Please design the bracket that carries the overhanging edge of a rail cart's deck, directly above a wheel. Measure from the corner where the girder's upright outer face meets the deck's underside. The side plate's inner face is 317.5 mm out from there, and that plate hangs 120 mm down. A horizontal 15 mm plate over the wheel has its top 178 mm below the deck and sticks out 42.5 mm from the girder, with a weld seam in the corner between them. Wheel bearings fill the space below that plate.

The deck's edge may take 18 kN right at the side plate. Indoor use with dust; 240 pieces a year.

This is a cantilever: 18 kN at 317.5 mm gives 5.7 kN m at the girder. I cut it from 12 mm S235 by laser and weld it to girder, deck and side plate.

The depth follows the moment. At the root the plate reaches down to the horizontal plate, 178 mm below the deck. A 15 mm corner cut clears the existing seam and leaves 163 mm, where the stress is 5,700,000 / (12 x 163² / 6) = 107 MPa before the deck helps. From there the lower edge rises to 108 mm deep at the tip, so it ends 12 mm above the side plate's lower edge and leaves a ledge for the weld. The foot on the horizontal plate stops 8 mm short of that plate's edge.

The part in CadQuery (millimetres):

```python
"""Wheel outrigger. X runs outward from the cart's middle, Y up from the floor on which the wheel flanges stand off the rails;
the corner of girder and deck from which the brief measures is at X 862.5, Y 488."""

import cadquery as cq

GAUGE = 1435  # between the heads of 18 kg/m rails
FLANGE_D = 340
AXLE_Z = FLANGE_D / 2  # off its rails the cart stands on its flanges
DECK_TOP = 500
PLATE = 12
HEAVY = 15
UNDER = DECK_TOP - PLATE
WHEEL_W = 100
FLANGE_ROOT = 18
FLANGE_PLAY = 4.5
WHEEL_X = GAUGE / 2 - FLANGE_PLAY - FLANGE_ROOT + WHEEL_W / 2
BOX_OFFSET = 110  # wheel's middle to each bearing and girder web
BOX_FACE = 100
PAD_SHIM = 2
SIDE_X = 1180
TIP_Z = 380
GIRDER_W = 320
GIRDER_OUT = WHEEL_X + BOX_OFFSET + HEAVY / 2
TOP_PAD_T = 23
SEAT_UP = BOX_FACE + PAD_SHIM + TOP_PAD_T

floor = AXLE_Z + SEAT_UP + HEAVY
toe = WHEEL_X + GIRDER_W / 2 - 8

result = (
    cq.Workplane("XY")
    .polyline([
        (GIRDER_OUT, floor + 15),
        (GIRDER_OUT + 15, floor),
        (toe, floor),
        (SIDE_X, TIP_Z),
        (SIDE_X, UNDER),
        (GIRDER_OUT, UNDER),
    ])
    .close()
    .extrude(PLATE / 2, both=True)
)
```
